Lower half of a toy quadcopter's body; all working parts sit in it. Datum: floor, midway between the front rotor axes, y aft, mm. Rotor axes: (±64, 0) and (0, 133). Front arms run inward, 25° aft. Each drive rests on two ears 9.8 from its axis, 115° and −90° from outward (mirrored for the lower tail drive), at z 28.55 in front, 37.05 and 27.6 at the tail. The lowest drive's 5.7 tube exits downward. Feet, front guards and skid attach 10.2 from the axes at ±60°. Board: underside z 32, holes (±12.6, 35.5 ± 17.2). Its slide switch hangs under it at (0, 24); the lever ends at z 23.5, travels 2 along x and is worked from below. Cell: 20 × 40 × 7.5, centred at y 65, from below; door at z 20. Lamps (y, z): nose 2.6, 38.3; chin 6, 25.6; tail 98.5, 22.2; front pods z 19.7. The upper shell meets it at z 29, rising to 32 aft and 35.5 at the nose. That shell's seven 3.5 screw bosses end at (0, 12.3, 36), (±13.7, 60.5, 28.8), (±6.8, 93.5, 30.2) and, at z 28, on each front arm 36.5 from the rotor axis. One leg may take 2.65 N. 50,000 yearly.

So many seats at fixed heights call for one moulding: injection-moulded ABS, tough and easy to glue lenses to. The skin is 0.9 mm to save weight.

Every post, rib and opening runs vertically, so two mould halves free the part. Walls have about 1° of draft and posts 0.6°.

- The drives stand on 2.6 mm posts, tied to the pod walls because they are slender. The board stands on four 3 mm posts.
- The cell bay is about 21.4 mm wide at its mouth, with its ceiling at z = 28.5, so the board fits above it.
- Seven wells take the upper shell's bosses 0.8 mm deep. They locate the halves and hide the screw heads.
- At 10.2 mm from the front axes, one post serves both foot and guard, from opposite ends.
- Notched ribs hold the motor and lamp leads down and away from the gears.
- Slots under the arms let air reach the motors.

The model, in CadQuery:

```python
"""Lower shell."""

import math
import cadquery as cq

FRONT_X, TAIL_Y, SWEEP = 64, 133, 25
FRONT_Z, UPPER_Z, LOWER_Z = 29, 37.5, 28.5  # heights of the motors' axes
WALL = 0.9
DRAFT = 1
PIN_DRAFT = 0.6
GAP = 0.1
GLUE_GAP = 0.05
TAIL_SEAM, NOSE_SEAM, NOSE_HALF = 32, 35.5, 22
NOSE_RAMP, TAIL_RAMP = (1, 12), (40, 110)  # where the seam between the shells changes height
BELLY = [(-2, 3.6, 35.5, 3, 33.8, 32.8), (0, 8.5, 35.5, 7, 33, 31.2), (4, 15, 34, 12.6, 30.8, 28.3), (10, 20, 30, 18.4, 27.3, 25.6),
         (17, 22.5, 29, 21, 25.6, 23.6), (26, 23, 29, 21.4, 25, 22.6), (45, 21, 29, 19.4, 24.5, 22), (62, 18, 30, 16.8, 24.5, 22),
         (86, 13.2, 31, 12.4, 24.8, 22.5), (106, 8.4, 32, 7.6, 25, 22.8), (116, 7, 32, 6.3, 25, 22.8), (126, 7, 32, 6.3, 25, 22.8)]
ARM_UNDER = [(8, 7, 29, 6.3, 25, 23.3), (30, 7, 29, 6.3, 25, 23.3), (38, 7.2, 29, 6.4, 25.2, 23.5), (46, 7.8, 29, 6.9, 26, 24.3), (52, 8, 29, 6.9, 26.4, 24.7)]
EYE_ANGLE = 35
INTAKE_AT, INTAKE = (9.4, 5.4), (6, 1.6)
CHEEK = [(15, 17, 21, 4.5, 8), (14.5, 18.6, 28.4, 9, 16)]  # x, y, z, width, length
POD_R = 12.3
POD_TOP = 8.7
POD_FLOOR, TAIL_FLOOR, TAIL_HUB_R = 22.2, 22.4, 7.7
PILLAR_R, SPOKE_ANGLE = 10.2, 60
VENT_WIDTH = 1.3
UNDER_VENTS, UNDER_VENT_Z = (15, 18, 21, 24), 25.4
SADDLE_X, ARM_RIB_X, ARM_SCREW_X, RIB = 28, 42.5, 36.5, 0.9
FORK, FORK_ANGLE = (7, 2.9, -5.3, -4), 40  # place, and heights of notch and top
ARM_NOTCH = (3.6, -2.4, -0.3)  # in the arm's rib: place, and heights of notch and top
COMB_Y, COMB_X, COMB_Z = 67, 4.6, (30.8, 32.6)  # the comb for the tail's leads
SMALL_PILOT = 1.05
SMALL_CLEAR = 1.6
SMALL_BOSS = 3
LARGE_CLEAR = 1.9
LARGE_BOSS = 3.5
TINY_PILOT = 0.9
TINY_BOSS = 2.6
WELL = 5.4
WELL_FLOOR = 1.2
SPIGOT = 0.8
EAR_PILOT = 4.2
NOSE_SCREW, WAIST_SCREW, BOOM_SCREW = (12.3, 36), (13.7, 60.5), (6.8, 93.5)
TUBE_D = 5.8
TUBE_Z = (-0.45, 8.45)
PLATE_TOP = 0.9
EAR_R = 9.8
EAR_ANGLES = (115, -90)  # unlike, so that the posts of the upper tail drive pass the ears of the lower one
MOTOR_D = 7
MOTOR_LENGTH = 20
MOTOR_X = 9.7
LED_FLANGE = (3.8, 1)
LENS_FLANGE = (7.4, 1.1)
NOSE_LAMP, CHIN_LAMP, TAIL_LAMP, LAMP_BLISTER = (2.6, 38.3), (6, 25.6), (98.5, 22.2), 7.8  # station, height
POD_LAMP_Z = 19.7
CRADLE = (7.6, 1, 39.5)
CELL = (20, 40, 7.5)
CELL_Y = 65
CELL_PLAY = 0.6
BAY_HALF, BAY_Y, BAY_Z, DOOR_FRONT, DOOR_WALL = 10.7, (32, CELL_Y + CELL[1] / 2 + CELL_PLAY), (20, 28.5), 35, 1
BAY_WINDOWS = [(56.5, 13), (77.5, 14)]
LEAD_CLAMP_X = -3.5
LATCH_WIDTH = 6
LATCH_GAP = 2.2
BARB = (0.7, 0.4, 2)
LATCH_Y = BAY_Y[1] + WALL + 0.3
CATCH_Y = LATCH_Y + 2 * DOOR_WALL + LATCH_GAP + GAP
BOARD_Y = 35.5
BOARD_Z = 32
BOARD_HOLES = (12.6, 17.2)
MOTOR_WIRE = 0.9
LAMP_WIRE = 0.5
CELL_WIRE = 1.2
CELL_PADS = [(0, 11.9), (0, 9.5)]
SWITCH_AT = (0, -11.5)
SWITCH_LEVER = (2, 1.5, 5)
SWITCH_TRAVEL = 2
DIMPLE, DIMPLE_Z = (13, 9), 26.3


def pos(x, y=0, z=0):
    return cq.Location(cq.Vector(x, y, z))


def turn(angle, axis=(0, 0, 1)):
    return cq.Location(cq.Vector(0, 0, 0), cq.Vector(*axis), angle)


def height(place):
    return place.toTuple()[0][2]


FLIP = turn(180, (1, 0, 0))
FRONT_PODS = [pos(FRONT_X) * turn(-SWEEP), pos(-FRONT_X) * turn(180 + SWEEP)]
TAIL_POD = pos(0, TAIL_Y) * turn(90)
TOP_DRIVES = [*(pod * pos(0, 0, FRONT_Z) for pod in FRONT_PODS), TAIL_POD * pos(0, 0, UPPER_Z)]
LOW_DRIVE = TAIL_POD * pos(0, 0, LOWER_Z) * FLIP
PILLARS = [turn(side * SPOKE_ANGLE) * pos(PILLAR_R) for side in (1, -1)]
EARS = [turn(angle) * pos(EAR_R) for angle in EAR_ANGLES]
EAR_SEATS = [*([drive * ear * pos(0, 0, TUBE_Z[0]) for ear in EARS] for drive in TOP_DRIVES), [LOW_DRIVE * ear * pos(0, 0, PLATE_TOP) * FLIP for ear in EARS]]
BOARD_PLACE = pos(0, BOARD_Y, BOARD_Z)
BOARD_POSTS = [pos(i * BOARD_HOLES[0], j * BOARD_HOLES[1]) for j in (-1, 1) for i in (1, -1)]


def seam_height(y):
    return FRONT_Z + (TAIL_SEAM - FRONT_Z) * min(max((y - TAIL_RAMP[0]) / (TAIL_RAMP[1] - TAIL_RAMP[0]), 0), 1)


SHELL_SCREWS = [(pos(0, *NOSE_SCREW), 0),
                *((pod * pos(-ARM_SCREW_X, 0, FRONT_Z - 1), 0) for pod in FRONT_PODS),
                *((pos(side * x, y, seam_height(y) - 1.1), side) for x, y in (WAIST_SCREW, BOOM_SCREW) for side in (1, -1))]


def peg(d, z0, z1, draft=0.0):
    """A round post of diameter d at z0, which widens toward z1 by the draft."""
    length, start, way = abs(z1 - z0), cq.Vector(0, 0, z0), cq.Vector(0, 0, math.copysign(1, z1 - z0))
    if not draft:
        return cq.Solid.makeCylinder(d / 2, length, start, way)
    return cq.Solid.makeCone(d / 2, d / 2 + length * math.tan(math.radians(draft)), length, start, way)


def pin_hole(d, mouth, floor):
    """A moulded hole for a screw, which narrows from its mouth."""
    return peg(d - 0.05, floor, mouth, PIN_DRAFT)


def rounded(x, y, radius):
    return cq.Sketch().rect(x, y).vertices().fillet(radius)


def pad(x, y, radius, z0, z1, draft=0.0):
    """A rounded block, x by y at z0, which widens toward z1 by the draft."""
    grow = abs(z1 - z0) * math.tan(math.radians(draft))
    sections = [rounded(x + 2 * more, y + 2 * more, radius + more).moved(pos(0, 0, z)) for z, more in ((z0, 0), (z1, grow))]
    return cq.Workplane("XY").placeSketch(*sections).loft(ruled=True).val()


def slot(length, width, z0, z1):
    return cq.Workplane("XY", origin=(0, 0, z0)).slot2D(length, width).extrude(z1 - z0).val()


def turned(points):
    """The profile (radius, height) turned about Z, from -X."""
    return cq.Workplane("XZ").polyline([(-r, z) for r, z in points]).close().revolve(360, (0, 0, 0), (0, 1, 0)).val()


def both(shape):
    return [shape, shape.mirror("YZ")]


def fused(first, *others):
    return first.fuse(*others)


def eased(rows, count):
    """Rows at even steps, on curves that pass through the given ones and never overshoot them."""
    steps = [math.hypot(b[0] - a[0], max(abs(v - u) for u, v in zip(a[1:], b[1:]))) ** 0.6 for a, b in zip(rows, rows[1:])]
    rates = [[(v - u) / h for u, v in zip(a, b)] for a, b, h in zip(rows, rows[1:], steps)]
    slopes = [rates[0], *([2 * p * q / (p + q) if p * q > 0 else 0 for p, q in zip(a, b)] for a, b in zip(rates, rates[1:])), rates[-1]]
    out = []
    for i in range(count):
        s, k = i * sum(steps) / (count - 1), 0
        while k < len(steps) - 1 and s > steps[k]:
            s, k = s - steps[k], k + 1
        t, h = s / steps[k], steps[k]
        out.append([(1 + 2 * t) * (1 - t) ** 2 * a + t * (1 - t) ** 2 * h * p + t * t * (3 - 2 * t) * b + t * t * (t - 1) * h * q
                    for a, b, p, q in zip(rows[k], rows[k + 1], slopes[k], slopes[k + 1])])
    return out


def arch(y, half, rim, crease_x, crease_z, crown, past):
    """A section across Y: two leaning sides, which run on past the rim, and a crowned roof between the creases."""
    shoulder = crease_z + 0.8 * (crown - crease_z)
    roof = [(crease_x, crease_z), (0.86 * crease_x, shoulder), (0.4 * crease_x, (32 * crown - 2 * crease_z - 10 * shoulder) / 20)]
    side = [(half + 0.2, rim - past), (half - 0.15, (rim - past + crease_z) / 2), (crease_x, crease_z)]
    at = lambda points, hand: [cq.Vector(hand * x, y, z) for x, z in points]
    return cq.Wire.assembleEdges([
        cq.Edge.makeBezier(at(side, 1)),
        cq.Edge.makeBezier(at(roof, 1) + at(roof[::-1], -1)),
        cq.Edge.makeBezier(at(side[::-1], -1)),
        cq.Edge.makeLine(at(side, -1)[0], at(side, 1)[0]),
    ])


def body(rows, inset=0.0):
    """A smooth solid along Y through the rows, or the one that lies `inset` inside it."""
    up = math.copysign(1, rows[0][5] - rows[0][2])
    rows = eased(rows, 2 * len(rows))
    sections = []
    for k, (y, half, rim, crease_x, crease_z, crown) in enumerate(rows):
        a, b = rows[max(k - 1, 0)], rows[min(k + 1, len(rows) - 1)]
        slope = [(v - u) / (b[0] - a[0]) for u, v in zip(a, b)]
        along = inset * (1 if k == 0 else -1 if k == len(rows) - 1 else slope[1] / math.hypot(1, slope[1]))
        moved = lambda i, size, way: size + slope[i] * along - way * inset * math.hypot(1, slope[i])
        sections.append(arch(y + along, moved(1, half, 1), rim, moved(3, crease_x, 1), crease_z - 0.5 * up * inset, moved(5, crown, up), up * (2.5 + inset)))
    return cq.Solid.makeLoft(sections)


def below_seam():
    """All that lies under the seam between the shells."""
    return (
        cq.Workplane("YZ")
        .polyline([(-60, -20), (200, -20), (200, TAIL_SEAM), (TAIL_RAMP[1], TAIL_SEAM), (TAIL_RAMP[0], FRONT_Z), (-60, FRONT_Z)])
        .close()
        .extrude(130, both=True)
        .union(
            cq.Workplane("YZ")
            .polyline([(-8, FRONT_Z), (NOSE_RAMP[1], FRONT_Z), (NOSE_RAMP[0], NOSE_SEAM), (-7, NOSE_SEAM)])
            .close()
            .extrude(NOSE_HALF, both=True)
        )
        .val()
    )


def pod_bowl(rim, floor, inset):
    r, lean = POD_R - inset, math.tan(math.radians(1.2 * DRAFT))
    return turned([(0, floor + inset), (r - lean * (rim - floor - inset), floor + inset), (r + lean * (2 + inset), rim + 2 + inset), (0, rim + 2 + inset)])


def carrier_post(seat, rim):
    """A post on a pod's floor, tied to its wall below the rim, to which a carrier's ear is screwed."""
    z = height(seat)
    floor = TAIL_FLOOR + 0.3 - z
    tie = pad(2, TINY_BOSS - 0.4, 0.2, min(rim - z, 0) - 0.3, floor, PIN_DRAFT).moved(pos(1.1))
    return peg(TINY_BOSS, 0, floor, PIN_DRAFT).fuse(tie).cut(pin_hole(TINY_PILOT, 1, -EAR_PILOT)).moved(seat)


def tube_hole():
    """The hole in a pod that steadies a carrier's tube."""
    return peg(TUBE_D + GAP, POD_TOP - 2, POD_TOP + 2)


def saddle():
    """The rib that bears a motor's rear end."""
    motor = peg(MOTOR_D + 2 * GAP, 0, 40).moved(turn(-90, (0, 1, 0)))
    return pad(RIB, 5.6, 0.3, 2.4, 6, DRAFT).moved(pos(-SADDLE_X)).cut(motor)


def motor_stop():
    """The rib behind a motor's rim, which keeps it in its sleeve."""
    return pad(RIB, 3, 0.3, 2.3, 6, DRAFT).moved(pos(-(MOTOR_X + MOTOR_LENGTH + 2 * GAP + RIB / 2)))


def lead_forks():
    """Two forks on a front pod's floor, which pinch the lamp's leads and keep them off the gear."""
    x, y, notch, top = FORK
    fork = pad(RIB, LAMP_WIRE + 2 * RIB, 0.3, top, POD_FLOOR - FRONT_Z + 0.3, DRAFT).cut(pad(2 * RIB, LAMP_WIRE, 0.1, notch, 0))
    return [fork.moved(pos(-x, side * y, FRONT_Z) * turn(-side * FORK_ANGLE)) for side in (1, -1)]


def arm_rib():
    """The rib across an arm; each of its notches holds a motor lead down on a lamp lead, clear of the seam and the screw."""
    y, notch, top = ARM_NOTCH
    rib = pad(RIB, 15, 0.3, top, BAY_Z[0] + 2 - FRONT_Z, DRAFT)
    notches = [pad(3 * RIB, MOTOR_WIRE, 0.1, notch, 1).moved(pos(0, side * y)) for side in (1, -1)]
    return rib.cut(*notches).moved(pos(-ARM_RIB_X, 0, FRONT_Z))


def lead_comb():
    """The comb on the bay's ceiling that holds the three pairs from the tail."""
    notch, top = COMB_Z
    notches = [pad(2 * d, 3 * RIB, 0.1, notch, top + 1).moved(pos(x)) for x, d in ((-COMB_X, MOTOR_WIRE), (0, LAMP_WIRE), (COMB_X, MOTOR_WIRE))]
    return pad(2 * (COMB_X + MOTOR_WIRE + 1.2), RIB, 0.3, top, BAY_Z[1] + 0.3, DRAFT).cut(*notches).moved(pos(0, COMB_Y))


def nose_cradle():
    """The plate behind the nose lamp's lens, with a notch for the lamp."""
    (y, z), (width, thick, top), d = NOSE_LAMP, CRADLE, LED_FLANGE[0] + 2 * GAP
    plate = pad(width, thick, 0.3, top, z - LENS_FLANGE[0] / 2).fuse(pad(width, thick, 0.3, z - LENS_FLANGE[0] / 2, CHIN_LAMP[1] + 0.5, PIN_DRAFT))
    notch = slot(2 * d, d, -3, 3).moved(pos(0, y, z + d / 2) * turn(90, (1, 0, 0)) * turn(90))
    return plate.moved(pos(0, y + GLUE_GAP + thick / 2)).cut(notch)


def shell(skin, room, inside, outside):
    """A half shell: the skin on its side of the seam, less the room, with bosses and ribs, less the openings."""
    below = below_seam()
    proud = fused(*inside).clean().cut(below).clean()
    half = skin.clean().intersect(below).clean()
    half = half.cut(room.cut(*inside)).clean()
    half = half.fuse(proud).clean()
    return cq.Workplane(obj=half.cut(*outside).clean())


def cheek(inset):
    sections = [rounded(width - 1.6 * inset, length - 1.8 * inset, 1.6 - 0.6 * inset).moved(pos(x, y, z + rise))
                for (x, y, z, width, length), rise in zip(CHEEK, (inset, 0.4 * inset))]
    return cq.Workplane("XY").placeSketch(*sections).loft(ruled=True).val()


def bay_block(half, y0, y1, radius, z0, z1, draft):
    return pad(2 * half, y1 - y0, radius, z0, z1, draft).moved(pos(0, (y0 + y1) / 2))


def lower_body(inset):
    arm = body(ARM_UNDER, inset).moved(turn(90))
    parts = [part.moved(pod) for pod in FRONT_PODS for part in (arm, pod_bowl(FRONT_Z, POD_FLOOR, inset))]
    parts += [pod_bowl(TAIL_SEAM, TAIL_FLOOR, inset).moved(TAIL_POD), peg(2 * (TAIL_HUB_R - inset) - 0.2, POD_TOP - inset, 4, DRAFT).moved(LOW_DRIVE)]
    parts += [peg(LAMP_BLISTER - 2 * inset, z + inset, z + 5.5 + inset, 2 * DRAFT).moved(pos(0, y)) for y, z in (CHIN_LAMP, TAIL_LAMP)]
    parts += [peg(LAMP_BLISTER - 2 * inset, POD_LAMP_Z + inset, POD_FLOOR + 1 + inset, DRAFT).moved(pod) for pod in FRONT_PODS]
    return fused(body(BELLY, inset), *parts, *both(cheek(inset)))


def lower_features():
    """The lower shell's skin, its room, what stands in the room, and the openings."""
    (front, rear), (mouth, ceiling) = BAY_Y, BAY_Z
    pocket, catch_rear, stop = LATCH_WIDTH / 2 + 0.3, CATCH_Y + BARB[0] + 0.2, CELL_Y - CELL[1] / 2 - CELL_PLAY
    skin = fused(lower_body(0), bay_block(BAY_HALF + WALL, front - WALL, rear + WALL, 1.6, mouth, mouth + 5, DRAFT),
                 bay_block(BAY_HALF + WALL - 0.1, front - WALL + 0.1, DOOR_FRONT, 1.5, mouth - DOOR_WALL, mouth + 0.5, DRAFT),
                 bay_block(pocket + WALL, rear - 1, catch_rear + WALL, 1, mouth + GAP, mouth + 3.4, DRAFT),
                 bay_block(pocket + WALL - 0.1, CATCH_Y, catch_rear + WALL - 0.1, 0.6, mouth - DOOR_WALL, mouth + 0.5, DRAFT))
    room = fused(lower_body(WALL), bay_block(BAY_HALF - 0.1, front, DOOR_FRONT + 1.5, 0.5, mouth, mouth + 5, DRAFT),
                 bay_block(pocket - 0.1, CATCH_Y - 1.5, catch_rear, 0.2, mouth - GLUE_GAP, mouth + 5, DRAFT))

    switch = BOARD_PLACE * pos(*SWITCH_AT, -BOARD_Z)
    bay = bay_block(BAY_HALF + WALL - 0.1, stop - WALL - 0.3, rear + WALL - 0.1, 1, ceiling + WALL, mouth + 1, DRAFT)
    windows = [pad(2 * BAY_HALF - 3, length, 2, ceiling - 0.5, ceiling + 2).moved(pos(0, y)) for y, length in BAY_WINDOWS]
    clamp = pad(RIB, 4.6, 0.3, BOARD_Z - CELL_WIRE + GAP, ceiling + 0.3, DRAFT).moved(pos(LEAD_CLAMP_X, BOARD_Y + (CELL_PADS[0][1] + CELL_PADS[1][1]) / 2))
    inside = [bay.cut(*windows), clamp, lead_comb(), nose_cradle(),
              pad(DIMPLE[0] + 2 * WALL, DIMPLE[1] + 2 * WALL, 3, DIMPLE_Z + WALL, mouth + 1, 10).moved(switch),
              saddle().moved(LOW_DRIVE), motor_stop().moved(LOW_DRIVE)]
    inside += [carrier_post(seat, rim) for seats, rim in zip(EAR_SEATS, (FRONT_Z, FRONT_Z, TAIL_SEAM, TAIL_SEAM)) for seat in seats]
    inside += [peg(SMALL_BOSS, 0, -11, PIN_DRAFT).cut(pin_hole(SMALL_PILOT, 1, -5)).moved(BOARD_PLACE * post) for post in BOARD_POSTS]
    for place, tie in SHELL_SCREWS:
        well = peg(WELL, SPIGOT, mouth + 1 - height(place), PIN_DRAFT)
        if tie:
            well = well.fuse(pad(6, 4, 0.5, SPIGOT - 0.2, -7, PIN_DRAFT).moved(pos(tie * 3)))
        inside.append(well.cut(peg(LARGE_BOSS + 2 * GAP, 0, 2)).moved(place))
    for pod in FRONT_PODS:
        inside += [saddle().moved(pod * pos(0, 0, FRONT_Z) * FLIP), arm_rib().moved(pod), *(fork.moved(pod) for fork in lead_forks())]
    for pod, rim in zip((*FRONT_PODS, TAIL_POD), (FRONT_Z, FRONT_Z, TAIL_SEAM)):
        inside += [peg(SMALL_BOSS, rim, TAIL_FLOOR, PIN_DRAFT).moved(pod * pillar) for pillar in PILLARS]

    stops = [pad(6, WALL, 0.3, mouth + 2, ceiling + 1, DRAFT).moved(pos(side * BAY_HALF, stop - WALL / 2)) for side in (1, -1)]
    lever = pad(SWITCH_LEVER[0] + SWITCH_TRAVEL + 1, SWITCH_LEVER[1] + 1, 0.4, DIMPLE_Z - 1, DIMPLE_Z + 2)
    outside = [bay_block(BAY_HALF + 0.02, DOOR_FRONT - 0.02, rear + 0.02, 0.4, mouth - 2, ceiling, -PIN_DRAFT).cut(*stops),
               bay_block(pocket + 0.02, rear + WALL - 0.1, CATCH_Y + 0.02, 0.15, mouth - 2, mouth + 4, -PIN_DRAFT),
               pad(*DIMPLE, 2, DIMPLE_Z, mouth, 10).fuse(lever).moved(switch),
               tube_hole().moved(LOW_DRIVE),
               *both(slot(*INTAKE, mouth, FRONT_Z + 2.5).moved(pos(*INTAKE_AT) * turn(EYE_ANGLE)))]
    outside += [peg(LED_FLANGE[0] + 0.2, z - 1, z + 2).moved(pos(0, y)) for y, z in (CHIN_LAMP, TAIL_LAMP)]
    for place, _ in SHELL_SCREWS:
        outside.append(peg(LARGE_BOSS, -WELL_FLOOR, mouth + 0.5 - height(place), PIN_DRAFT).fuse(peg(LARGE_CLEAR, -2, 0.5)).moved(place))
    for pod, rim, hole in zip((*FRONT_PODS, TAIL_POD), (FRONT_Z, FRONT_Z, TAIL_SEAM), (SMALL_PILOT, SMALL_PILOT, SMALL_CLEAR)):
        outside += [pin_hole(hole, mouth, rim + 0.1).moved(pod * pillar) for pillar in PILLARS]
        outside += [pad(VENT_WIDTH, 6, 0.5, mouth, UNDER_VENT_Z).moved(pod * pos(-x, side * 5.5)) for x in UNDER_VENTS for side in (1, -1)]
    outside += [peg(LED_FLANGE[0] + 0.2, POD_LAMP_Z - 1, POD_LAMP_Z + 2).moved(pod) for pod in FRONT_PODS]
    return skin, room, inside, outside


result = shell(*lower_features())
```
